The right tail fin of an unmanned aircraft is a symmetrical section, 10% thick, that needs a cover for its inner half, from the pod at y 22 to the tip cap at y 333, measured along the fin from the boom's axis. Over a full span of 336 mm the leading edge runs from x 6 to 120 and the trailing edge from x 248 to 272, aft of the boom's end; the other half meets it on the middle plane, and ribs, a spar and a web stand inside. A control surface hinges at x 205.5 at y 107, raked 4.1°, from y 64 to the tip, and a servo of 36 x 33 mm with side lugs 50.6 mm overall must come out through this face, its shaft 124 mm ahead of the hinge; its arm stands out through the face, 5 mm outboard of the case and square to the hinge at y 107; air presses with about 0.55 kPa, and 40 are made a year.

Half of a symmetrical section opens steadily toward its rims, so it lifts straight off an open mould. It is formed from polycarbonate, 1 mm thick but thinning to 0.7 mm a few millimetres behind the leading edge, and relies on its curve, the ribs and the web to keep its shape under 0.55 kPa.

The rims stop 0.09 mm from the middle plane, so two halves leave a 0.18 mm glue line. At pod and tip cap the skin stays 0.25 mm clear.

Two openings are routed. The bay for the control surface starts 3 mm ahead of the hinge, leaves 1 mm at the inner end and is open at the tip, where the tip cap closes it. The servo's window follows its outline: 39 x 43.5 mm for the body and the arm at its outboard end, with a band 52.6 mm long and 9 mm wide for the lugs. A plain rectangle that passed the lugs would remove more skin. Corners have a 1.7 mm radius.

The part in CadQuery (millimetres):

```python
"""Right inner skin."""

import math
import cadquery as cq

SEAM = 0.18
BUTT = 0.5
PLY = 3
CREST = 0.3
SKIN = 1
FLAP_CHORD = 50
FLAP_GAP = 1
RUDDER_SHROUD = 3
SERVO_L = 36
SERVO_H = 33
SERVO_SHAFT = 10
SERVO_TOP = 5
SERVO_LUGS = 44
LUG_FACE = 14
LUG_END = 3.3
TAIL_SPAN = 336
TAIL_ROOT = 22
TAIL_LE = (6, 120)
TAIL_TE = (248, 272)
TAIL_THICKNESS, TAIL_WEDGE, TAIL_STRAIGHT = 0.1, 0.085, 0.6
TAIL_SWEEP = math.degrees(math.atan((TAIL_TE[1] - TAIL_TE[0]) / TAIL_SPAN))
RUDDER_Y = 107
RUDDER_ROOT = 43
RUDDER_ROD = 124
SERVO_RIB_T = 6.35


def both(v):
    return -v, v


def quarter(nose, crest):
    """A quarter ellipse from a leading edge to where it runs level."""
    k = 0.5523
    return [nose, (nose[0], nose[1] + k * (crest[1] - nose[1])), (crest[0] - k * (crest[0] - nose[0]), crest[1]), crest]


def surface(lead, chord, crest, edge, wedge, straight, inset):
    """One side of an aerofoil: elliptic nose, parabolic shoulder, straight run to the trailing edge."""
    top, edge, trail = (lead + CREST * chord, crest - inset), edge - inset, lead + chord
    knee = (lead + straight * chord, edge + wedge * chord * (1 - straight))
    return quarter((lead + inset, 0), top), [top, (trail - (top[1] - edge) / wedge, top[1]), knee], [knee, (trail, edge)]


SERVO_Y = (-SERVO_TOP - SERVO_H, -SERVO_TOP)


def tail_edges(y):
    return [a + (b - a) * y / TAIL_SPAN for a, b in (TAIL_LE, TAIL_TE)]


def tail_side(y, inset=0):
    lead, trail = tail_edges(y)
    return surface(lead, trail - lead, TAIL_THICKNESS * (trail - lead) / 2, SKIN, TAIL_WEDGE, TAIL_STRAIGHT, inset)


def tail_section(y):
    """The closed outline of the skin at one station of the span."""
    nose, shoulder, run = tail_side(y)
    inner_nose, inner_shoulder, inner_run = tail_side(y, inset=SKIN)
    return (
        cq.Workplane("XZ", origin=(0, y, 0))
        .moveTo(*nose[0])
        .bezier(nose[1:], includeCurrent=True)
        .bezier(shoulder[1:], includeCurrent=True)
        .lineTo(*run[1])
        .lineTo(*inner_run[1])
        .lineTo(*inner_run[0])
        .bezier(inner_shoulder[1::-1], includeCurrent=True)
        .bezier(inner_nose[2::-1], includeCurrent=True)
        .close()
        .val()
    )


TAIL_PANEL = (TAIL_ROOT + BUTT / 2, TAIL_SPAN - PLY - BUTT / 2)
RUDDER = cq.Plane(
    origin=(tail_edges(RUDDER_Y)[1] - FLAP_CHORD / math.cos(math.radians(TAIL_SWEEP)), RUDDER_Y, 0),
    xDir=(math.cos(math.radians(TAIL_SWEEP)), -math.sin(math.radians(TAIL_SWEEP)), 0),
    normal=(0, 0, 1),
)
TAIL_SERVO_X = (-RUDDER_ROD - SERVO_SHAFT, -RUDDER_ROD - SERVO_SHAFT + SERVO_L)
TAIL_LUG_X = [sum(TAIL_SERVO_X) / 2 + d for d in both(SERVO_LUGS / 2)]
FLAT_LUG_Y = -LUG_FACE - SERVO_RIB_T / 2


def pane(xs, ys, r):
    """A round-cornered cutter in the rudder's frame, through the whole tail."""
    return (
        cq.Workplane(RUDDER)
        .moveTo(sum(xs) / 2, sum(ys) / 2)
        .rect(xs[1] - xs[0], ys[1] - ys[0])
        .extrude(20, both=True)
        .edges("|Z")
        .fillet(r)
    )


rudder_bay = pane((-RUDDER_SHROUD, 80), (-RUDDER_ROOT - FLAP_GAP, TAIL_SPAN), 1.7)

# The servo comes out through it, lugs and all.
servo_window = pane((TAIL_SERVO_X[0] - 1.5, TAIL_SERVO_X[1] + 1.5), (SERVO_Y[0] - 1.5, 4), 1.7)
lug_window = pane(
    (TAIL_LUG_X[0] - LUG_END - 1, TAIL_LUG_X[1] + LUG_END + 1),
    [FLAT_LUG_Y + d for d in both(LUG_END + 1.2)],
    1.7,
)

below_seam = (
    cq.Workplane("XY", origin=(0, 0, SEAM / 2))
    .box(800, 800, 20, centered=(True, True, False))
    .translate((0, 0, -20))
)

skin = (
    cq.Workplane(obj=cq.Solid.makeLoft([tail_section(y) for y in TAIL_PANEL], True))
    .cut(below_seam)
    .cut(rudder_bay)
    .cut(servo_window)
    .cut(lug_window)
)

result = skin
```
